- Passes the tool flange's drive sideways between two small gears in a robot's hand.
- Datum: the seat on which its bearing's inner ring is clamped, z = 0, downward positive.
- Neighbours: an 18-tooth pinion at 91.25 mm and a 24-tooth wheel at 98.75 mm, on opposite sides; module 2.5, 20°. Their teeth lie between z = -2 and 16. The pinion's lower bearing, 52 mm across, begins at z = 17.
- Bearing: double-row, 35 × 55 × 15, from z = 0 to 15, on a fixed pin. The seat's boss is 39 mm across.
- Cavity: 149 mm wide, from z = -4 to 23.
- It goes in after the pinion and its bearings: along the cavity from the wheel's side, up round the boss, then sideways into mesh.
- Tooth force 1.6 kN, 4 kN at peak, both ways; 650 rpm in grease.
- The gear must not creep along its bearing.
- 400 a year.

The two centre distances leave one tooth count: 55, with a 137.5 mm pitch circle. The tips reach 142.5 mm, which clears the cavity by 3 mm a side.

An idler's teeth bend both ways in each turn. At 4 kN on 17 mm of common width the root sees about 220 MPa, so I use 42CrMo4 with induction-hardened teeth. Only the teeth are heated, so the gear moves little; the bore is ground afterwards and the flanks aren't.

The outer ring turns with the gear and is 0.012 mm tight in its bore. On top it meets a 2 mm lip with a 52.4 mm opening, which clears the boss by 6.7 mm a side; the gear needs 6 mm of that to rise past the pinion's lower bearing (71.25 + 26 - 91.25) before it slides into mesh. Below, a circlip holds it. A 68 mm hub stands 4 mm below the teeth to give the circlip's groove its wall, and ends 3 mm above the cavity's floor.

The part in FreeCAD (millimetres):

```python
"""Idler gear. The origin lies on its axis, 167 mm above the brief's datum, and z runs upward: the brief's z = 0 is z = -167 here."""

import math
import FreeCAD as App
import Part
from FreeCAD import Vector

Z = Vector(0, 0, 1)
SIDES = (-1, 1)  # the two flanks of a tooth gap
EDGE = 0.5  # the lead-in on every outer corner


def polar(radius, angle):
    return Vector(radius * math.cos(math.radians(angle)), radius * math.sin(math.radians(angle)), 0)


BACKLASH = 0.06
RING_FIT = 0.012
CLIP_GROOVE, CLIP_SLOT = 58, 2.15  # DIN 472
BEARING_OUTSIDE, BEARING_WIDTH = 55, 15
MODULE, COUNT, PRESSURE = 2.5, 55, 20
TEETH_START, TEETH_END = -183, -165
IDLER_FACE_Z = TEETH_END - 2
IDLER_BEARING_Z = IDLER_FACE_Z - BEARING_WIDTH
START = TEETH_START - 4


def turned():
    """The blank; its bearing lies between a shoulder and a circlip."""
    hub, tips = 68 / 2, MODULE * (COUNT + 2) / 2
    seat, shoulder = (BEARING_OUTSIDE - RING_FIT) / 2, 52.4 / 2
    outside = [
        (hub - EDGE, START),
        (hub, START + EDGE),
        (hub, TEETH_START),
        (tips - EDGE, TEETH_START),
        (tips, TEETH_START + EDGE),
        (tips, TEETH_END - EDGE),
        (tips - EDGE, TEETH_END),
    ]
    bore = [
        (seat + EDGE, START),
        (seat, START + EDGE),
        (seat, IDLER_BEARING_Z - CLIP_SLOT),
        (CLIP_GROOVE / 2, IDLER_BEARING_Z - CLIP_SLOT),
        (CLIP_GROOVE / 2, IDLER_BEARING_Z),
        (seat, IDLER_BEARING_Z),
        (seat, IDLER_FACE_Z),
        (shoulder + EDGE, IDLER_FACE_Z),
        (shoulder, IDLER_FACE_Z + EDGE),
        (shoulder, TEETH_END - EDGE),
        (shoulder + EDGE, TEETH_END),
    ]
    # The section lies on -x, in a tooth gap, so that the seam splits no tooth
    points = [Vector(-r, 0, z) for r, z in outside + bore[::-1]]
    section = Part.Face(Part.makePolygon(points + points[:1]))
    return section.revolve(Vector(0, 0, 0), Z, 360)


def half_gap(radius):
    """Half the angle, in radians, of the gap between two involute teeth."""
    pitch, pressure = MODULE * COUNT / 2, math.radians(PRESSURE)
    roll = math.acos(pitch * math.cos(pressure) / radius)
    return (math.pi * MODULE / 2 + BACKLASH) / (2 * pitch) - (math.tan(pressure) - pressure) + (math.tan(roll) - roll)


def cut_teeth(blank):
    """Spur teeth, one of them on +x."""
    pitch = MODULE * COUNT / 2
    root, tip = pitch - 1.25 * MODULE, pitch + 1.1 * MODULE
    radii = (root, (root + tip) / 2, tip)

    def flank(k, side):
        return [polar(r, 360 * (k + 0.5) / COUNT + side * math.degrees(half_gap(r))) for r in radii]

    edges = []
    for k in range(COUNT):
        left, right = (flank(k, side) for side in SIDES)
        following = flank((k + 1) % COUNT, SIDES[0])
        edges += [
            Part.Arc(left[2], left[1], left[0]).toShape(),
            Part.LineSegment(left[0], right[0]).toShape(),
            Part.Arc(right[0], right[1], right[2]).toShape(),
            Part.LineSegment(right[2], following[2]).toShape(),
        ]
    width = TEETH_END - TEETH_START
    toothed = Part.Face(Part.Wire(edges)).extrude(Z * width)
    toothed.translate(Vector(0, 0, TEETH_START))
    gaps = Part.makeCylinder(tip + MODULE, width, Vector(0, 0, TEETH_START)).cut(toothed)
    return blank.cut(gaps)


result = cut_teeth(turned())
Part.show(result)
```
